A small transport robot needs a cross-member that closes the front of its frame and carries three devices. 300 a year, indoors.

Heights are from the floor, x from the centre line, positive to the right as seen from the front.
- Joins the front ends of two upright steel walls, 4.76 mm thick, with inner faces at x = ±141.
- Room in height: 52 mm (a hatch) to 148 mm (the top of the walls).
- Carries a horizontal bumper plate, 4.76 mm thick, on its front face, underside at 58.5. In a collision this passes on 1.8 kN rearward.
- Depth camera on the front: M3 threads in its back at x = ±22.5, height 128.5.
- Speaker on the front: 3.4 mm holes at x = -69 and -115, height 120.
- Braking resistor on the front, 115 × 40 mm: 4.5 mm holes at x = 28 and 132, height 88.
- Leads of camera, speaker and resistor pass to the rear through lined openings, at least 35 × 15 mm clear.

Everything this part does lies in one plane, so it is a flat laser-cut plate of 4.76 mm S235, the same thickness as the walls. It lies across their ends rather than between them: a collision then presses it onto the walls instead of shearing its welds. It stands 4 mm past each wall's outer face, which leaves a ledge for the fillet weld. Its top edge stops at 145, 3 mm below the top of the walls.

The camera is screwed on from behind, through 3.4 mm clearance holes. Speaker and resistor are screwed on from the front, so their holes are tapped M3 and M4 in the plate and need no nuts. Two openings of 40 × 22 mm with 6 mm corners take edge trim and the leads. One lies beside the camera and above the resistor, the other beyond the resistor's inner end. The plate is coated together with the welded frame.

CAD program (build123d, mm):

```python
"""Front plate, drawn lying flat: x runs to the right from the centre line as seen from the front,
y is the height from the floor, and z runs forward from the ends of the walls."""

from build123d import *

PLATE = 4.76
HEAVY = 7.94
CLEAR = {3: 3.4, 4: 4.5, 5: 5.5, 6: 6.6, 8: 9}
SIDES = (1, -1)  # right, then left


def both(points):
    """The points on the right, then their mirror images on the left."""
    return [(side * x, y) for side in SIDES for x, y in points]


CAMERA_Z = 128.5
BASE_Z, BED_Z, BED_T = 57, 156, HEAVY
BASE_LOW, WALL_TOP = BASE_Z - PLATE, BED_Z - BED_T
WALL_X = 141
WALL_OUT = WALL_X + PLATE
WAY = (22, 40, 6)
FRONT_WAYS = [(-25, 88), (80, 126)]
DUMP_X, DUMP_Z, DUMP_SCREWS = 80, 88, both([(52, 0)])
SPEAKER_X, SPEAKER_Z, SPEAKER_SCREWS, CAMERA_SCREWS = -92, 120, 46, 45
CUT = Mode.SUBTRACT


def holes(points, d):
    """Round holes in the open sketch."""
    with Locations(*points):
        Circle(d / 2, mode=CUT)


def windows(points, w, h, r):
    """Round-cornered windows in the open sketch."""
    with Locations(*points):
        RectangleRounded(w, h, r, mode=CUT)


def outline(points, r=0):
    """A polygon with round corners; a third number in a point is that corner's own radius."""
    corners = [p[:2] for p in points]
    if sum(a[0] * b[1] - a[1] * b[0] for a, b in zip(corners, corners[1:] + corners[:1])) < 0:
        corners.reverse()
    with BuildSketch(mode=Mode.PRIVATE) as sketch:
        Polygon(*corners, align=None)
        for x, y, *own in points:
            if radius := own[0] if own else r:
                fillet(sketch.vertices().sort_by_distance((x, y, 0))[0], radius)
    return sketch.sketch


def mirrored(half):
    """The corners of a whole outline from those of its right half."""
    return half + [(-x, *rest) for x, *rest in reversed(half)]


CAMERA_HOLES = both([(CAMERA_SCREWS / 2, CAMERA_Z)])
SPEAKER_HOLES = [(SPEAKER_X + side * SPEAKER_SCREWS / 2, SPEAKER_Z) for side in SIDES]


def end_plate(low):
    return outline(mirrored([(WALL_OUT + 4, low), (WALL_OUT + 4, WALL_TOP - 3)]), 4)


with BuildPart() as part:
    with BuildSketch():
        add(end_plate(BASE_LOW))
        windows(FRONT_WAYS, WAY[1], WAY[0], WAY[2])
        holes(CAMERA_HOLES, CLEAR[3])
        holes(SPEAKER_HOLES, 3)
        holes([(DUMP_X + x, DUMP_Z) for x, _ in DUMP_SCREWS], 4)
    extrude(amount=PLATE)

result = part.part
```
